This plate is the foot of a welded stand that carries a milling robot, and it ties the stand to a concrete workshop floor with M20 anchors inside an area 1.2 m square. Measured from the stand's upright axis, it takes a square box post, 600 mm outside with 10 mm walls, and eight gussets, two on each side at 200 mm to either hand of the middle, which run out to 405 mm from the axis. In a hard stop the robot can tip it with 25 kN·m or twist it about the upright axis with 39 kN·m; 200 are needed a year.

The plate has to spread 25 kN·m into the floor and give the post a flat seat to weld to. I cut it by laser from 25 mm S235, which welds readily.

It is 1,000 mm square with 40 mm corner radii. Eight 26 mm holes lie 440 mm out from the centre lines, at the corners and the middles of the sides. They give M20 anchors 6 mm of play, for holes drilled in concrete. Tipping over one edge, three anchors stand 940 mm from it: 25 / (3 × 0.94) = 8.9 kN each. The twist brings about 10 kN of shear to a corner anchor. The middle holes lie between the gussets, 200 mm from either.

A 440 mm hole inside the post saves 30 kg where nothing bears, and leaves about 165 kg. The upper outer edge has a 1.5 mm chamfer, as feet and hands meet it.

The part in FreeCAD (millimetres):

```python
"""Pedestal sole."""

import FreeCAD as App
import Part
from FreeCAD import Vector


def corners(x, y):
    return [(x, y), (-x, y), (-x, -y), (x, -y)]


SOLE_W = 1000
SOLE_T = 25
POST_HOLE = 440
PEDESTAL_EDGE = 1.5  # the chamfer on cut edges that lie open to the hand
ANCHOR_HOLE, ANCHOR_POINTS = 26, [*corners(440, 440), (440, 0), (0, 440), (-440, 0), (0, -440)]  # for M20 floor anchors


def sole_plate():
    plate = Part.makeBox(SOLE_W, SOLE_W, SOLE_T, Vector(-SOLE_W / 2, -SOLE_W / 2, 0))
    upright = [e for e in plate.Edges if abs(e.CenterOfMass.z - SOLE_T / 2) < 0.01]
    return plate.makeFillet(40, upright)


sole = sole_plate()
top_edges = [e for e in sole.Edges if e.CenterOfMass.z > SOLE_T - 0.01]
sole = sole.makeChamfer(PEDESTAL_EDGE, top_edges)

holes = [Part.makeCylinder(POST_HOLE / 2, SOLE_T + 2, Vector(0, 0, -1))]
for x, y in ANCHOR_POINTS:
    holes.append(Part.makeCylinder(ANCHOR_HOLE / 2, SOLE_T + 2, Vector(x, y, -1)))
sole = sole.cut(holes)

result = sole
Part.show(result)
```
